In a robot's forearm gearbox, the outer ring of a crossed roller bearing, 106 mm outside and 101 mm inside at its face, must be held down in its bore, flush with the floor of an aluminium casing. That floor is solid out to a wall of 136 mm diameter; a spindle of 94 mm turns inside the ring, and screw heads that turn with it, out to 109 mm diameter, come down to 6 mm above the floor. The forearm tilts the bearing with up to 480 N m, everything runs in oil, and 1,500 gearboxes are built a year.

Only 6 mm of height is free, so the retainer is a flat ring, 4 mm thick, with 2 mm of air to the turning screw heads. Its 101 mm bore covers the bearing's outer ring by 2.5 mm all round and stays clear of the inner one. The outside is 134 mm, 1 mm inside the wall.

Eight M4 screws stand on a 117 mm circle. If they carried the whole tilt, the bearing's ring, 103.5 mm across its middle, would lift with 4 × 480 / (8 × 0.1035) = 2.3 kN at the worst screw. The lever about the retainer's outer edge makes that 2.3 × 15.25 / 8.5 = 4.1 kN, which asks for class 12.9. They are countersunk: ordinary cap heads would rise to within 0.5 mm, sideways, of the heads that turn. Under each countersink 1.8 mm of the plate stays cylindrical.

A flat ring with no running surface needs no turning. It is laser cut from DC01 sheet, drilled and countersunk in a jig, and blackened, since it lives in oil.

The model, in FreeCAD:

```python
"""J4 retainer.

Drawn upside down: the casing's floor is at z = 162, and up from it is toward lower z. The countersinks open at z = 158.
"""

import FreeCAD as App
import Part
from FreeCAD import Vector
from math import cos, radians, sin

CLEARANCE = {3: 3.4, 4: 4.5, 5: 5.5, 6: 6.6, 8: 9, 10: 11, 16: 18}  # ISO 273


def polar(r, angle, at=(0, 0)):
    return at[0] + r * cos(radians(angle)), at[1] + r * sin(radians(angle))


def circle(d, count, start=0, at=(0, 0)):
    return tuple(polar(d / 2, start + 360 * k / count, at) for k in range(count))


J4_MAIN_AT = 162
J4_RETAINER = (101, 134)

# Countersunk screws, M4 x 12: heads bear at seat, the thread begins at joint.
# Screws in tapped metal are set with anaerobic thread locker.
seat, joint = J4_MAIN_AT - 4, J4_MAIN_AT
points = circle(117, 8, 22.5)
m = 4


def ring(bore, d, z0, z1):
    outer = Part.makeCylinder(d / 2, z1 - z0, Vector(0, 0, z0))
    inner = Part.makeCylinder(bore / 2, z1 - z0 + 2, Vector(0, 0, z0 - 1))
    return outer.cut(inner)


def screw_hole(x, y):
    r = CLEARANCE[m] / 2
    countersink = 2.24 * m
    hole = Part.makeCylinder(r, joint + 0.3 - seat, Vector(x, y, seat))
    cone = Part.makeCone(countersink / 2, r, countersink / 2 - r, Vector(x, y, seat))
    return hole.fuse(cone)


blank = ring(*J4_RETAINER, seat, J4_MAIN_AT)

result = blank.cut([screw_hole(x, y) for x, y in points]).removeSplitter()
Part.show(result)
```
